In our drone's outrunner motor, one part has to hold the stator and both bearings on the motor housing. Heights count from the housing's seat.

The seat is a recess 62 mm across and 1 mm deep, with four evenly spaced 4.5 mm holes on a 36 mm circle and a 16.5 mm hole in the middle. Three phase leads come up through a 10 mm hole, 24 mm off the axis and midway between two of the 4.5 mm holes.

The stator has a 26 mm bore and reaches from 9 to 24 mm. Its coils hang down to 6.5 mm, between radii 18.6 and 29 mm. Two 698 bearings (8 x 19 x 6 mm) carry the shaft: the lower starts at 0, the upper ends at 23 mm. Two 11 mm spacers, one between the outer rings and one between the inner rings, keep them apart. The rotor's roof is at 28 mm.

Air gap to the magnets: 0.4 mm. The rotor pulls up with 80 N, and the stator reacts up to 3 N m. We build 200 a year.

A 0.4 mm air gap leaves little room for runout, so stator seat, bearing bore and foot belong on one turned piece. I use 6061, which also leads the stator's heat down into the housing.

The foot is a 61.94 mm disc, 3 mm thick, that drops into the recess. Above it a 44 mm hub ends at 6 mm, half a millimetre under the coils, and gives the four M4 threads their depth. A shoulder at 9 mm sets the stator's height. The stator is bonded on a 25.96 mm seat, where 3 N m makes only about 0.2 MPa of shear.

Both bearings enter from below into one straight 18.99 mm bore. A 2 mm lip at the top stops the upper one and takes the rotor's pull. The housing's seat closes the bottom. A 10 mm hole lets the phase leads through.

CAD program (FreeCAD, mm):

```python
"""Stator carrier. The housing's seat lies at z = 16."""

import math

import FreeCAD as App
import Part
from FreeCAD import Vector

SEAT = 16
MOTOR_PCD = 36
PHASE_PORT = (-24, 0)
PHASE_D = 10
CARRIER_D = 62
CARRIER_HUB = 44
STATOR_BORE = 26
STATOR_Z = 25
BEARING, BEARING_SPAN, BEARING_LIP = (8, 19, 6), 17, 16.5  # 698


def polar(radius, angle):
    return radius * math.cos(math.radians(angle)), radius * math.sin(math.radians(angle))


def ring(diameter, count=4, start=45):
    return [polar(diameter / 2, start + k * 360 / count) for k in range(count)]


def holes(d, spots, low, high):
    """Upright holes."""
    return [Part.makeCylinder(d / 2, high - low, Vector(x, y, low)) for x, y in spots]


def turned(profile):
    """Revolves points (radius, place along the axis) about z."""
    points = [Vector(r, 0, z) for r, z in profile]
    face = Part.Face(Part.makePolygon(points + points[:1]))
    return face.revolve(Vector(0, 0, 0), Vector(0, 0, 1), 360)


BEARING_TOP = SEAT + BEARING_SPAN + BEARING[2]
CARRIER_PROFILE = [(CARRIER_D / 2 - 0.33, SEAT), (CARRIER_D / 2 - 0.03, SEAT + 0.3), (CARRIER_D / 2 - 0.03, SEAT + 3), (CARRIER_HUB / 2, SEAT + 3), (CARRIER_HUB / 2, SEAT + 6), (STATOR_BORE / 2 + 2, SEAT + 6),
                   (STATOR_BORE / 2 + 2, STATOR_Z), (STATOR_BORE / 2 - 0.02, STATOR_Z), (STATOR_BORE / 2 - 0.02, BEARING_TOP + 1.5), (STATOR_BORE / 2 - 0.52, BEARING_TOP + 2)]
BEARING_SEAT = BEARING[1] - 0.01
CARRIER_BORE = [(BEARING_LIP / 2, BEARING_TOP + 2), (BEARING_LIP / 2, BEARING_TOP), (BEARING_SEAT / 2, BEARING_TOP), (BEARING_SEAT / 2, SEAT + 0.4), (BEARING_SEAT / 2 + 0.4, SEAT)]

carrier = turned(CARRIER_PROFILE + CARRIER_BORE)
carrier = carrier.cut(holes(4, ring(MOTOR_PCD), SEAT, STATOR_Z - 3))
carrier = carrier.cut(holes(PHASE_D, [PHASE_PORT], SEAT, STATOR_Z))

result = carrier
Part.show(result)
```
